The two front casters of a heavy transport vehicle share one beam, which tilts so that both stay on the floor. Design the beam. All sizes are from its pivot axis, which runs lengthwise through its middle.

- It is fixed to a pivot sleeve of Ø75 and swings 3° each way.
- Caster swivels are 330 to each side. Each caster has a mounting pad 140 long across the vehicle and 15 thick, its top 80 above the axis, with a 60 long fork toward the pivot that will be fitted to the beam.
- Each caster brings up to 11.8 kN, at a point up to 60 from its swivel in any direction. The wheels are Ø150, a pair 110 wide, with tops 25 above the axis, and must swivel freely.
- Springs of Ø63 at ±195 end 100 above the axis and should just be loaded.
- Stop blocks, 25 wide at ±270, end 128 above it and must meet the beam at 3°.
- Frame webs cross at ±60 to ±72, 80 above it.
- Quantity: 60 a year.

Bending is the main load and lies in one upright plane, so a single 25 mm S355 plate on edge does the work. Laser cutting gives the whole outline.

The worst contact point is 390 out. At 230 the plate is 67.5 deep: 11.8 kN × 160 mm over 25 × 67.5² / 6 gives 99 MPa. A wheel trailing lengthwise bends it less but twists it by 11.8 kN × 60 mm, about 64 MPa of shear, which S355 also bears. Toward the pivot it deepens to 130, since the moment grows and the 75.4 bore for the sleeve takes the middle.

The caster pads sit in notches that leave only 33 of plate above them. Alone, that would see 11.8 kN × 130 mm / 4540 mm³ = 338 MPa. The pad's fork must therefore be welded along the deeper part, past the notch.

The upper edge follows its neighbours: 113 high at the stops, 100.5 under the springs for 0.5 of preload, and 70 under the frame webs, so that it clears them when tilted.

CAD program (CadQuery, mm):

```python
"""Cross axle, drawn lying flat: the origin is on the pivot axis, x runs across the vehicle and y is up.
Its back meets the stops, is notched for the springs and dips under the frame webs.
CASTER_H and the sizes that end in _Z are heights above the floor; the pivot axis is at AXLE_Z.
"""

import cadquery as cq

LEDGE_Z = 287
SHEET = 2
TOP_T = 15
TOP_Z = LEDGE_Z - SHEET  # upper face of the frame's top plate; the springs hang from its underside, UNDER_Z
UNDER_Z = TOP_Z - TOP_T
BRIDGE_Z = 205
AXLE_Z = 125
CASTER_Y = 330
CASTER_H = 190
PAD, PAD_T = (140, 120), 15
ARM_T = 25
ARM_BELLY = 60
BOSS_D = 75
CHEEK_W = 120
AXLE_STOP_Y, AXLE_STOP_Z = 270, 238
AXLE_SPRING_Y, AXLE_SPRING_H, AXLE_SPRING_PRELOAD = 195, 45, 0.5


def arm_nose(reach):
    """From the belly of an arm, over the caster's sweep and the pad, to its tip."""
    pad_edge, low = reach - PAD[0] / 2, CASTER_H - AXLE_Z
    return [(ARM_BELLY, -ARM_BELLY), (pad_edge - 30, low - 32), (pad_edge, low - 20), (pad_edge, low + PAD_T), (reach + 45, low + PAD_T), (reach + 45, low + PAD_T + 15)]


stop, seat = AXLE_STOP_Z - AXLE_Z, UNDER_Z - AXLE_SPRING_H + AXLE_SPRING_PRELOAD - AXLE_Z
half = arm_nose(CASTER_Y) + [(AXLE_STOP_Y + 20, stop), (AXLE_STOP_Y - 10, stop), (AXLE_SPRING_Y + 40, seat), (AXLE_SPRING_Y - 40, seat), (CHEEK_W / 2 + 30, BRIDGE_Z - AXLE_Z - 10)]
axle = (
    cq.Workplane("XY")
    .polyline(half + [(-x, y) for x, y in reversed(half)])
    .close()
    .extrude(ARM_T)
    .edges("|Z")
    .filter(lambda e: abs(e.Center().x) < 100)
    .fillet(30)
    .faces(">Z")
    .workplane(origin=(0, 0, 0))
    .hole(BOSS_D + 0.4)
)

result = axle
```
